A toy car needs a straight shaft that joins two wheels and turns dry in a plastic chassis; 200,000 are needed a year. From the shaft's middle, the bearings lie 11.1 to 17.5 mm out on each side and have 2.15 mm bores. The tyres' middle planes are at 28 mm, and the blind wheel bores end at 30 mm. Wheels, collars and a gear are pushed on by a child's hand; their bores are 2.1 mm with ribs standing in to 1.91 ±0.035 mm. The shaft must bottom in both wheels, since that sets the side play. At worst each wheel pushes up with 17.6 N. The car is used outdoors and may get wet.

The wheel floors fix the length at 60 mm. The diameter must pass a 2.1 mm bore yet always exceed the largest rib grip, 1.945 mm. Stock 2 mm wire, at most 0.03 mm under size, does both: bare, its grip stays between 0.025 and 0.125 mm. A nickel coat of 0.005 mm adds 0.01 mm to the diameter, which makes the grip 0.035 to 0.135 mm and still passes the bore.

With the load taken at the bearing's middle, the lever is 13.7 mm: 17.6 x 13.7 = 241 N mm, or 307 MPa in a 2 mm rod. That is too near the yield of soft steel, so the wire is hard-drawn C45, used as drawn.

The wire is cut to length and its ends are pointed in one blow. The 0.3 mm chamfer brings the tip to 1.4 mm, so it finds the bore and spreads the ribs without shaving them. Tumbling removes burrs, and nickel plating keeps rust off the running surface.

The part in build123d (millimetres):

```python
"""Axle."""

from build123d import *

LEAD_IN = 0.3
AXLE_D = 2
AXLE_L = 60

with BuildPart() as axle:
    Cylinder(AXLE_D / 2, AXLE_L)
    chamfer(axle.edges().filter_by(GeomType.CIRCLE), LEAD_IN)

result = axle.part
```
